Distances are in mm behind the wrist's bend axis.
- Short hollow shaft that carries a bevel pinion in a robot's wrist. It must slide out of the forearm's drive when the wrist is removed.
- Pinion: 20 mm bore with a 3 mm keyway, from 32.5 to 62.
- Two ball bearings, 25 × 37 × 7, from 62 to 76.
- Rotary seal for a 25 mm shaft, 153 to 160.
- Forearm coupling: plain 25.1 mm mouth from 166 to 180, then an involute spline hole, 28 teeth, module 0.8, to 213. Grease must not leak at the mouth.
- A 12 mm shaft turns inside, on a drawn-cup needle bearing 16 × 10 at each end. Thrust bearings 21 mm across bear on the ends, at 32.5 and 208.
- Peak 12 N m at 3,300 rpm.
- 1,000 a year.

Twelve newton metres is little for a 25 mm shaft. In the 20 mm relief next to the spline, with a 14 mm bore, it gives 10 MPa. Surfaces and thin walls decide this piece.

The seal lip runs at π × 0.025 × 55 = 4.3 m/s and needs a hard, ground track, so the shaft is 16MnCr5, case-hardened in the middle. The ends stay soft. Under the 1.8 mm key seat only 1.2 mm of wall remains, and a 0.8 mm case would make it brittle. For the same reason the pinion's press fit, 0.03 mm on 20 mm, carries the torque and the key only backs it up.

The shaft is turned from tube, 175.5 mm long. Its spline is 18 mm long, with a 12 mm relief for the hob to run out. An O-ring groove sits inside the coupling's mouth. A circlip in a groove behind the two bearings keeps them against the pinion, with 0.1 mm of play: 15.3 mm for 14 mm of bearings and a 1.2 mm ring. Both ends are bored for the needle cups.

One edge needs care. A plain relief would leave a square corner where the 25 mm diameter begins, at 178, 0.5 mm proud of the spline, and the rotary seal and the O-ring both go on over it from the spline end. It would cut them. So this corner has a chamfer 2 mm long at 20 degrees, with its edges rounded to 0.5 mm; 2.4 mm of full diameter remain before the O-ring groove. The seal goes on over a thin fitting sleeve that covers the spline and the O-ring groove. The O-ring follows over the same sleeve, drawn back to the near edge of its groove: the chamfer starts at 23.5 mm, too wide to lift a ring that sits on 21.8 mm, and the spline's teeth would scrape it.

CAD program (FreeCAD, mm):

```python
"""Pinion shaft. z = 0 is its spline end, 208 mm behind the wrist's bend axis; z runs forward, towards that axis."""

import math
import FreeCAD as App
import Part
from FreeCAD import Vector


def polar(radius, angle):
    return Vector(radius * math.cos(math.radians(angle)), radius * math.sin(math.radians(angle)), 0)


SNUG = 0.005  # a ball bearing on a k5 journal or in a K6 seat
TIGHT = 0.02  # a drawn cup, or a ring in aluminium, in an N6 seat
PRESSED = 0.03
BACKLASH = 0.03  # off the thickness of each spline tooth
O_RING_DEPTH = 1.6
O_RING_WIDTH = 3
NEEDLE_BEARING_OD = 16  # outside diameter, once pressed in
NEEDLE_BEARING_L = 10  # width
NEEDLE_SEAT = NEEDLE_BEARING_OD - TIGHT
# Parallel key, DIN 6885 A: width, height, length, depth of its way in the shaft
PINION_KEY = (3, 3, 16, 1.8)  # backs the bevel pinion's press fit, which carries the torque
SHIM = 0.5
BEVEL_PINION_BORE = 20
BEVEL_PINION_BACK = 62  # measured from the cones' apex
MITRE_BACK = 27  # measured from the cones' apex
TUBE_BEARING = (25, 37, 7)
THRUST_BEARING = (12, 21, 5)
HUB_NEEDLE_SEAT = NEEDLE_BEARING_OD - TIGHT / 2  # under a tight hub, which closes it by 0.02 more
TUBE_SPLINE = (0.8, 28, 0, 18)  # module, teeth, start, width
TUBE_SPLINE_TIP_D = TUBE_SPLINE[0] * (TUBE_SPLINE[1] + 2)
TUBE_RELIEF = (20, TUBE_SPLINE[3], 12)
SEAL_EDGE = TUBE_RELIEF[1] + TUBE_RELIEF[2]  # the 25 mm diameter begins here; seal and O-ring pass it on a fitting sleeve
SEAL_LEAD_IN, SEAL_LEAD_IN_EDGE = (2, 20), 0.5  # its chamfer: length and degrees, and the radius of both edges
SHAFT_REAR = -208
SHAFT_LENGTH = -MITRE_BACK - SHIM - THRUST_BEARING[2] - SHAFT_REAR
SHAFT_SHOULDER = -BEVEL_PINION_BACK - SHAFT_REAR
# (diameter, z where it ends) for each step outside and inside
SHAFT_OUTSIDE = ((TUBE_SPLINE_TIP_D, TUBE_SPLINE[3] + 6), (25 + SNUG, SHAFT_SHOULDER), (20 + PRESSED, SHAFT_LENGTH))
SHAFT_INSIDE = ((NEEDLE_SEAT, NEEDLE_BEARING_L), (14, SHAFT_LENGTH - NEEDLE_BEARING_L), (HUB_NEEDLE_SEAT, SHAFT_LENGTH))
SHAFT_CHAMFER = 0.3
SHAFT_O_RING = (25, 36)  # seals the coupling's mouth
SHAFT_GROOVE = (23.9, SHAFT_SHOULDER - 15.3, 1.3)  # DIN 471: diameter, start, width
SHAFT_KEY_AT = SHAFT_SHOULDER + 9.5


def spin(profile):
    """Revolves an outline of (radius, height) about z."""
    points = [Vector(r, 0, z) for r, z in profile]
    face = Part.Face(Part.makePolygon(points + points[:1]))
    return face.revolve(Vector(0, 0, 0), Vector(0, 0, 1), 360)


def ring(bore, d, low, high):
    return spin(((bore / 2, low), (d / 2, low), (d / 2, high), (bore / 2, high)))


def stepped(steps, edge, side):
    """The (radius, z) line of turned steps, with a chamfer on each standing edge; side is 1 outside and -1 inside."""
    line, start = [], 0
    for k, (d, end) in enumerate(steps):
        r = d / 2
        free_start = k == 0 or side * (d - steps[k - 1][0]) > 2 * edge
        free_end = k == len(steps) - 1 or side * (d - steps[k + 1][0]) > 2 * edge
        line += [(r - side * edge, start), (r, start + edge)] if free_start else [(r, start)]
        line += [(r, end - edge), (r - side * edge, end)] if free_end else [(r, end)]
        start = end
    return line


def turn(outside, inside, edge):
    return spin(stepped(outside, edge, 1) + stepped(inside, edge, -1)[::-1])


def key_seat(key, shaft_d, z):
    width, height, length, in_shaft = key
    x, r = shaft_d / 2 - in_shaft, width / 2
    low, high = z - length / 2 + r, z + length / 2 - r
    slot = Part.Wire([
        Part.LineSegment(Vector(x, -r, low), Vector(x, -r, high)).toShape(),
        Part.Arc(Vector(x, -r, high), Vector(x, 0, high + r), Vector(x, r, high)).toShape(),
        Part.LineSegment(Vector(x, r, high), Vector(x, r, low)).toShape(),
        Part.Arc(Vector(x, r, low), Vector(x, 0, low - r), Vector(x, -r, low)).toShape(),
    ])
    return Part.Face(slot).extrude(Vector(height, 0, 0))


def flank(module, teeth, backlash, past):
    """(radius, half the tooth's angle) up a 20 degree involute, from the root to a little past the tip."""
    pitch, pressure = module * teeth / 2, math.radians(20)
    base, root = pitch * math.cos(pressure), pitch - 1.25 * module
    involute = lambda angle: math.tan(angle) - angle
    half = (math.pi * module / 2 - backlash) / (2 * pitch) + involute(pressure)
    return [(r, half - involute(math.acos(min(base / r, 1)))) for r in (root + (2.25 * module + past) * k / 5 for k in range(6))]


def spline(points):
    curve = Part.BSplineCurve()
    curve.interpolate(points)
    return curve.toShape()


def toothed(side, teeth):
    """The outline of a wheel from one flank; the first tooth lies on x."""
    edges = []
    for k in range(teeth):
        middle = 360 * k / teeth
        rising, falling = ([polar(r, middle + way * math.degrees(half)) for r, half in side] for way in (-1, 1))
        following = polar(side[0][0], middle + 360 / teeth - math.degrees(side[0][1]))
        edges += [spline(rising), Part.Arc(rising[-1], polar(side[-1][0], middle), falling[-1]).toShape(),
                  spline(falling[::-1]), Part.LineSegment(falling[0], following).toShape()]
    return Part.Face(Part.Wire(edges))


def tooth_gaps(module, teeth, start, width):
    wheel = toothed(flank(module, teeth, BACKLASH, 0.05), teeth).extrude(Vector(0, 0, width))
    gaps = ring(module * (teeth - 3), module * (teeth + 3), 0, width).cut(wheel)
    return gaps.translated(Vector(0, 0, start))


def groove(d, start, width):
    return ring(d, TUBE_BEARING[1], start, start + width)


def o_ring_groove(d, z):
    return groove(d - 2 * O_RING_DEPTH, z - O_RING_WIDTH / 2, O_RING_WIDTH)


def lead_in(d, start, length, angle):
    """A chamfer where the diameter d begins."""
    slope = math.tan(math.radians(angle))
    low, high = (d / 2 + by * slope for by in (-length - 1, 1))
    return spin(((low, start - 1), (high, start - 1), (high, start + length + 1)))


shaft = turn(SHAFT_OUTSIDE, SHAFT_INSIDE, SHAFT_CHAMFER)
shaft = shaft.cut(groove(*SHAFT_GROOVE))
shaft = shaft.cut(groove(*TUBE_RELIEF))
shaft = shaft.cut(lead_in(SHAFT_OUTSIDE[1][0], SEAL_EDGE, *SEAL_LEAD_IN))
seal_edges = [e for e in shaft.Edges
              if isinstance(e.Curve, Part.Circle) and 2 * e.Curve.Radius > TUBE_RELIEF[0] + 1
              and abs(e.Curve.Center.z - SEAL_EDGE - SEAL_LEAD_IN[0] / 2) < SEAL_LEAD_IN[0]]
shaft = shaft.makeFillet(SEAL_LEAD_IN_EDGE, seal_edges)
shaft = shaft.cut(o_ring_groove(*SHAFT_O_RING))

# the seam of the turned faces goes into a gap, so that it splits no tooth
shaft = shaft.rotated(Vector(0, 0, 0), Vector(0, 0, 1), 180 - 180 / TUBE_SPLINE[1])
shaft = shaft.cut(tooth_gaps(*TUBE_SPLINE))
shaft = shaft.cut(key_seat(PINION_KEY, BEVEL_PINION_BORE, SHAFT_KEY_AT))

result = shaft
Part.show(result)
```
